The front of a 34 mm thruster pod carries a lamp. This piece closes the pod and holds light source and window. Datum: the pod's front face.

- Pod: M31 x 1 thread, 7 mm deep; then a 28.5 mm seal bore from 10.6 to 15.7 deep.
- Window: 28 mm flange; M24 x 1 spigot, 7 long, with a 22 mm neck of 2.5 mm that holds a 1.5 mm O-ring.
- LED board: 21 mm in diameter, 1.6 thick, 7 W. Two M2 screws 16 mm apart, heads 1.6 high. On its back, 6.5 mm off centre at right angles to the line of the screws, sits a plug of 5.9 x 4.5 mm, 8 long.
- The lamp is plugged in after this piece has been screwed tight, so that no lead is twisted.
- 15 bar of sea water outside, dry inside. The heat must reach the water.

Quantity: 120 a year.

Seven watts behind a window need a good path to the water, so the bezel is turned from 6061-T6 and anodised black. The LED board is screwed flat onto a floor 11 mm thick, one piece with the wetted rim.

Behind the shoulder come the M31 x 1 thread and a 28.4 mm pilot, 14 mm long in all. The pilot's groove, 26 mm in diameter, squeezes the 1.5 mm cord by 17% in the pod's seal bore.

In front, after a 3 mm band, the rim curves from 34 to 29 mm over 5 mm, and ends just wider than the window's flange. The floor lies 11 mm behind that nose. The spigot, board and screw heads take 10.2 mm, so 0.8 mm is spare. A 24.4 mm recess at the mouth holds the window's O-ring.

Two 8 mm holes pass through the floor, 6.5 mm each side of centre. They take a pin key to tighten the bare bezel; then the LED's plug, 7.4 mm across its corners, goes through one of them.

The part in build123d (millimetres):

```python
"""Lamp bezel."""

import math
from build123d import *

LEAD_IN = 0.5  # of bores, at 30 degrees
PLAY = 0.1  # on diameter, off every sealed spigot
FINE_PITCH = 1
POD_THREAD, POD_BORE = 31, 28.5  # M31 x 1, DIN 13-5: the largest O-ring passes its crests 0.4 clear all round
SPIGOT_RELIEF, SPIGOT_THREAD_L, SPIGOT_GROOVE_AT, SPIGOT_L = 1.6, 6.5, 10.5, 14
CORD, GROOVE_W, GROOVE_DEPTH = 1.5, 2, 1.25
POD_D = 34
BEZEL_L, BEZEL_BAND_L, BEZEL_NOSE_D = 8, 3, 29
WINDOW_THREAD = 24
WINDOW_NECK_D = 22
WINDOW_NECK_L = 2.5
WINDOW_SPIGOT_L = 7
WINDOW_SEAL_D = WINDOW_NECK_D + 1.6 * CORD
LED_Z = -3
LED_SCREW_R = 8
LED_PLUG_R = 6.5
LED_PLUG_HOLE = 8
PITCH = {2: 0.4, 3: 0.5, 4: 0.7, 5: 0.8}
UP = (Align.CENTER, Align.CENTER, Align.MIN)


def drill_point(d):
    return d / 2 / math.tan(math.radians(59))


def barrel(d, z0, z1, mode=Mode.ADD):
    with Locations((0, 0, min(z0, z1))):
        Cylinder(d / 2, abs(z1 - z0), align=UP, mode=mode)


def bore(d, z0, z1):
    barrel(d, z0, z1, Mode.SUBTRACT)


def groove(d, z0, z1):
    with BuildSketch(Plane.XZ) as section:
        with Locations((d / 2, min(z0, z1))):
            Rectangle(10, abs(z1 - z0), align=Align.MIN)
    revolve(section.sketch, Axis.Z, mode=Mode.SUBTRACT)


def taper(d0, z0, d1, z1, mode=Mode.SUBTRACT):
    with Locations(Plane((0, 0, z0), z_dir=(0, 0, z1 - z0))):
        Cone(d0 / 2, d1 / 2, abs(z1 - z0), align=UP, mode=mode)


def lead_in(d, z, inward, size=LEAD_IN, angle=30):
    """The tapered mouth of a bore d that opens at z."""
    taper(d + 2 * size, z, d, z + inward * size / math.tan(math.radians(angle)))


def hole(d, at, along, depth, point=False):
    with Locations(Plane(at, z_dir=along)):
        bore(d, 0, depth)
        if point:
            taper(d, depth, 0, depth + drill_point(d))


def tapped_hole(m, at, along, depth):
    """A blind thread, with the tap drill three pitches deeper."""
    hole(m, at, along, depth)
    hole(m - PITCH[m], at, along, depth + 3 * PITCH[m], point=True)


def rim(piece, d, z):
    return piece.edges().filter_by(GeomType.CIRCLE).filter_by(lambda e: abs(2 * e.radius - d) < 0.01 and abs(e.arc_center.Z - z) < 0.01)


def spigot(piece, length, sealed=True):
    """The male part for a mouth: from a shoulder at z = 0 downward, relief, thread, pilot and O-ring groove."""
    barrel(POD_THREAD, -SPIGOT_THREAD_L, 0)
    barrel(POD_BORE - PLAY, -length, 0)
    chamfer(rim(piece, POD_THREAD, -SPIGOT_THREAD_L), 0.7)
    chamfer(rim(piece, POD_BORE - PLAY, -length), 0.4)
    groove(POD_BORE - PLAY, -SPIGOT_RELIEF, 0)
    if sealed:
        groove(POD_BORE - 2 * GROOVE_DEPTH, -SPIGOT_GROOVE_AT - GROOVE_W, -SPIGOT_GROOVE_AT)


BEZEL_ARC_R = ((BEZEL_L - BEZEL_BAND_L) ** 2 + (POD_D - BEZEL_NOSE_D) ** 2 / 4) / (POD_D - BEZEL_NOSE_D)
BEZEL_THREAD_Z = BEZEL_L - WINDOW_SPIGOT_L - 1
LED_SCREWS = [(side * LED_SCREW_R, 0) for side in (-1, 1)]
LED_PLUG_HOLES = [(0, side * LED_PLUG_R) for side in (-1, 1)]  # they take the pin key that tightens the bezel, and then one takes the lamp's plug
LED_THREAD_L = 5

with BuildPart() as bezel:
    spigot(bezel, SPIGOT_L)
    with BuildSketch(Plane.XZ):
        with BuildLine():
            Polyline((BEZEL_NOSE_D / 2, BEZEL_L), (0, BEZEL_L), (0, 0), (POD_D / 2, 0), (POD_D / 2, BEZEL_BAND_L))
            RadiusArc((POD_D / 2, BEZEL_BAND_L), (BEZEL_NOSE_D / 2, BEZEL_L), -BEZEL_ARC_R)
        make_face()
    revolve(axis=Axis.Z)
    bore(WINDOW_THREAD - FINE_PITCH, LED_Z, BEZEL_L)
    bore(WINDOW_THREAD, BEZEL_THREAD_Z, BEZEL_L)
    bore(WINDOW_SEAL_D, BEZEL_L - WINDOW_NECK_L, BEZEL_L)
    lead_in(WINDOW_SEAL_D, BEZEL_L, -1, 0.3)
    for x, y in LED_SCREWS:
        tapped_hole(2, (x, y, LED_Z), (0, 0, -1), LED_THREAD_L)
    with Locations(*LED_PLUG_HOLES):
        bore(LED_PLUG_HOLE, -SPIGOT_L, LED_Z)

result = bezel.part
```
